Upper housing for a rover's computer and controller; IP55, outdoors in sun, 200 a year. Datum: floor under the middle of the rocker axis; x left, y rearward, z up.

- Frame: M4 screws at x ±74.5, y -40 and 11, through 7.1 mm steel spacers ending at z 190.
- Lid: meets at z 138 on foam 2.4 wide, 3 thick, to be squeezed to 2. M3 screws at x ±65, y -81.5 and x ±83.5, y 21.
- Fairing (the nose) ahead of y -63: opening x ±70.5, top z 176, corners bevelled 17.8; z 177.5 within x ±17.5 behind y -86.5. Its front is hollowed back to y -86 within x ±88 and below z 180, upper corners R42, back edge R18; the box's front continues this hollow.
- Room: x ±97, y up to 29.
- Camera pod 26.6 square, axis through y -98, z 156.5, 12° down.
- Cooling plate top z 184, M3 screws at x -13 and 45, y -28 and -6; 10 mm heat bars rise at x 9 and 27, y -5 and -35; their 17 mm brims, underside z 192, squeeze foam rings 10 x 16, 3 thick, onto the roof.
- Sockets: USB 16 mm at x 55.5, y 8; antenna 6.35 mm at x -55.5, y 8; power 13 mm, rear, x 10, z 149.
- Four cable grommets for 12 mm holes: sides, y -39 and -20, z 150.

Rain tightness decides most of this part. I print it in ASA on its roof, solid, and lacquer it, because a print with infill can leak along its layers. The front tongue needs support.

The 5 mm walls hold a groove 2.6 wide and 2 deep with 1.2 mm lands on both sides. The lid closes on the lands, so the foam is always squeezed to 2 mm. The lid screws stand outside the groove and need no seals.

The roof is 3 mm thick, with two ribs that bring the cooling plate's seat down to z 184. The heat bars pass through 10.6 mm holes, and the foam under their brims, squeezed to 2 mm on the flat roof, keeps the rain out of the gaps. Bosses under the roof take flanged M4 inserts, recessed 0.8 mm, so the frame's spacers press on metal and not on plastic.

The antenna and power holes have a flat that stops their sockets turning, and the antenna also gets a hexagon pocket. A 3 mm hole in the rear wall is for a vent membrane.

CAD program (CadQuery, mm):

```python
"""Electronics box."""

from math import cos, radians, sin
import cadquery as cq

SIDES = (1, -1)
GAP = 0.3
DECK_TOP = 200
GRID_X = 18
GRID_Y = 15
GRID_START = 2.5
PORT_X = 55.5
PORT_Y = 8
BOX_SCREWS = [(s * 74.5, y) for y in (-40, 11) for s in SIDES]
SPACER_D, BOX_INSERT, INSERT_FLANGE = 7.1, (5.6, 7), 0.8  # the box screws clamp deck, spacer and the insert's flange, all metal
SCOOP_Y, SCOOP_X, SCOOP_TOP, SCOOP_R, SCOOP_BLEND = -86, 88, 180, 42, 18
BOX_X = 88.5
BOX_FRONT_Y = -54
BOX_REAR_Y = 26
BOX_TOP = 190
SPLIT_Z = 138
WALL = 5
ROOF = 3
TONGUE_X, TONGUE_Y, TONGUE_TOP, TONGUE_BEVEL = 70, -91.4, 175.5, 17.5
HOOD_X, HOOD_Z = 17, 177  # thicker roof over the camera
LID_SCREWS = [(s * x, y) for x, y in ((65, -81.5), (83.5, 21)) for s in SIDES]
LAND = 1.2
GROOVE_W = 2.6
GROOVE_H = 2
BOX_GROMMETS, BOX_GROMMET_Z, BOX_GROMMET_HOLE = (-39, -20), 150, 12
POWER_X, POWER_Z, BREATHER = 10, 149, (-15, 178)
SP13_BUSH = (13, 11.8)
SMA_BUSH = (6.35, 5.8)
PANEL_PLAY = 0.2
SMA_HEXAGON, SMA_BOSS = 11, (17, 3)  # the RP-SMA bulkhead's flange stands in a pocket under the roof
CAMERA_Y = -98
CAMERA_Z = 156.5
CAMERA_TILT = 12
BEZEL = 35.5
BEZEL_T = 7
POD = 26.6
POD_DEPTH = 18.5
CAMERA = cq.Plane((0, CAMERA_Y, CAMERA_Z), (1, 0, 0), (0, cos(radians(CAMERA_TILT)), sin(radians(CAMERA_TILT))))
STACK_X = 16
STACK_Y = -17
STACK_HOLES = (58, 49)
PLATE_SCREWS = [(STACK_X + i * STACK_HOLES[0] / 2, STACK_Y + k * 11) for i in SIDES for k in SIDES]
PAD_Z = 184
HEAT_BAR_D = 10
BAR_SPOTS = [(i * GRID_X, GRID_START - k * GRID_Y) for k in (0.5, 2.5) for i in (0.5, 1.5)]  # each amid four deck nuts, so that payload screws pass it


def figure(points):
    """A closed figure; a third number rounds that corner."""
    sketch = cq.Sketch().polygon([p[:2] for p in (*points, points[0])])
    for x, y, radius in (p for p in points if len(p) == 3):
        sketch = sketch.vertices(cq.selectors.NearestToPointSelector((x, y, 0))).fillet(radius).reset()
    return sketch


def mirrored(half):
    """The corners of a figure that is symmetric about its second axis."""
    return [*half, *[(-p[0], *p[1:]) for p in reversed(half) if p[0]]]


def drill(plane, spots, diameter, depth):
    """Holes along the plane's normal."""
    return plane.pushPoints(spots).circle(diameter / 2).extrude(depth)


def flatted(size, more=0):
    """A circle with one flat, toward -y; size is its diameter and its width over the flat."""
    diameter, width = size[0] + more, size[1] + more
    return cq.Sketch().circle(diameter / 2).push([(0, -width)]).rect(diameter, diameter, mode="s").reset()


def rounded_square(size, radius):
    return cq.Sketch().rect(size, size).vertices().fillet(radius).reset()


def scoop():
    """The hollow under the nose's brow."""
    return (
        cq.Workplane("XZ", origin=(0, SCOOP_Y, 0))
        .placeSketch(figure(mirrored([(SCOOP_X, 60), (SCOOP_X, SCOOP_TOP, SCOOP_R)])))
        .extrude(60)
        .faces(">Y")
        .edges("not <Z")
        .fillet(SCOOP_BLEND)
    )


def tongue(more):
    """The upper corners of the box's section where it passes through the nose."""
    x, top, bevel = TONGUE_X + more, TONGUE_TOP + more, TONGUE_BEVEL + 0.6 * more
    return [(x - bevel, top), (x, top - bevel)]


def box_outline(front):
    return figure(mirrored([(TONGUE_X, front), (TONGUE_X, BOX_FRONT_Y, 3), (BOX_X, BOX_FRONT_Y, 6), (BOX_X, BOX_REAR_Y, 4)]))


def box_room():
    """The inside of the box and its lid, seen from above."""
    boss = 7.5
    (front_x, front_y), (rear_x, rear_y) = LID_SCREWS[0], LID_SCREWS[2]
    return figure(mirrored([(front_x - boss, SCOOP_Y + WALL, 2), (front_x - boss, front_y + boss, 5), (TONGUE_X - WALL, front_y + boss, 2), (TONGUE_X - WALL, BOX_FRONT_Y + WALL, 8),
                            (BOX_X - WALL, BOX_FRONT_Y + WALL, 2), (BOX_X - WALL, rear_y - boss, 2), (rear_x - boss, rear_y - boss, 5), (rear_x - boss, BOX_REAR_Y - WALL, 2)]))


def band(outline, width, height):
    """A gasket's track round a room, in the middle of the wall."""
    middle = LAND + GROOVE_W / 2
    outer = outline.offset2D(middle + width / 2)[0]
    inner = outline.offset2D(middle - width / 2)[0]
    return cq.Solid.extrudeLinear(outer, [inner], cq.Vector(0, 0, height))


rim = cq.Workplane("XY", origin=(0, 0, SPLIT_Z))
pads = cq.Workplane("XY", origin=(0, 0, PAD_Z))
roof = cq.Workplane("XY", origin=(0, 0, BOX_TOP - ROOF))
rear = cq.Workplane("XZ", origin=(0, BOX_REAR_Y, 0))

room = rim.placeSketch(box_room()).extrude(BOX_TOP - ROOF - SPLIT_Z)
groove = band(room.faces("<Z").wires().val(), GROOVE_W, GROOVE_H)
room = room.cut(
    cq.Workplane("XZ", origin=(0, BOX_FRONT_Y + WALL, 0))
    .polyline(mirrored([*tongue(-ROOF), (TONGUE_X - ROOF, 100), (BOX_X, 100), (BOX_X, DECK_TOP)]))
    .close()
    .extrude(50)
)

box = rim.placeSketch(box_outline(TONGUE_Y)).extrude(BOX_TOP - SPLIT_Z)
box = box.cut(
    cq.Workplane("XZ", origin=(0, BOX_FRONT_Y, 0))
    .polyline(mirrored([*tongue(0), (BOX_X, TONGUE_TOP - TONGUE_BEVEL), (BOX_X, DECK_TOP)]))
    .close()
    .extrude(60)
)
box = box.cut(scoop())
box = box.union(
    cq.Workplane("XY", origin=(0, (SCOOP_Y + BOX_FRONT_Y) / 2, TONGUE_TOP))
    .rect(2 * HOOD_X, BOX_FRONT_Y - SCOOP_Y)
    .extrude(HOOD_Z - TONGUE_TOP)
)
box = box.union(cq.Workplane(CAMERA).workplane(offset=BEZEL_T).placeSketch(rounded_square(BEZEL - 3, 4)).extrude(8))
box = box.cut(room)
box = box.cut(cq.Workplane(CAMERA).placeSketch(rounded_square(POD + 0.4, 1)).extrude(POD_DEPTH + 4))

# two ribs for the cooling plate
ribs = (
    cq.Workplane("XY", origin=(STACK_X, STACK_Y, PAD_Z))
    .rarray(STACK_HOLES[0], 1, 2, 1)
    .rect(9, STACK_HOLES[1] + 8)
    .extrude(BOX_TOP - ROOF - PAD_Z)
    .edges("|Z")
    .fillet(3)
    .cut(drill(pads, [(PORT_X, PORT_Y)], 24, BOX_TOP - ROOF - PAD_Z))
)
box = box.union(ribs)
box = box.union(roof.pushPoints(BOX_SCREWS).circle(5.5).extrude(-10))
box = box.union(roof.pushPoints([(-PORT_X, PORT_Y)]).circle(SMA_BOSS[0] / 2).extrude(-SMA_BOSS[1]))

box = box.cut(drill(roof, BAR_SPOTS, HEAT_BAR_D + 2 * GAP, ROOF))
box = box.cut(cq.Workplane(obj=groove))
box = box.cut(drill(rim, LID_SCREWS, 3 + 1, 8))
box = box.cut(drill(pads, PLATE_SCREWS, 3 + 1, 4.8))

insert_r, flange_r = BOX_INSERT[0] / 2, (SPACER_D + GAP) / 2
insert_hole = (
    cq.Workplane("XZ")
    .polyline([
        (0, BOX_TOP - 11),
        (0.5, BOX_TOP - 11),
        (insert_r, BOX_TOP - 8),
        (insert_r, BOX_TOP - INSERT_FLANGE),
        (flange_r, BOX_TOP - INSERT_FLANGE),
        (flange_r, BOX_TOP),
        (0, BOX_TOP),
    ])
    .close()
    .revolve(360, (0, 0, 0), (0, 1, 0))
)
for x, y in BOX_SCREWS:
    box = box.cut(insert_hole.translate((x, y, 0)))

box = box.cut(drill(roof, [(PORT_X, PORT_Y)], 16.2, ROOF))
antenna = cq.Workplane("XY", origin=(-PORT_X, PORT_Y, BOX_TOP - ROOF))
box = box.cut(antenna.polygon(6, (SMA_HEXAGON + GAP) / cos(radians(30))).extrude(-SMA_BOSS[1]))
box = box.cut(antenna.placeSketch(flatted(SMA_BUSH, PANEL_PLAY)).extrude(ROOF))  # RP-SMA panel hole
box = box.cut(
    cq.Workplane("XZ", origin=(POWER_X, BOX_REAR_Y, POWER_Z)).placeSketch(flatted(SP13_BUSH, PANEL_PLAY)).extrude(WALL)
)  # SP13 panel hole
box = box.cut(drill(rear, [BREATHER], 3, WALL))
for x in (BOX_X - WALL, -BOX_X):
    side = cq.Workplane("YZ", origin=(x, 0, 0))
    box = box.cut(drill(side, [(y, BOX_GROMMET_Z) for y in BOX_GROMMETS], BOX_GROMMET_HOLE, WALL))

result = box
```
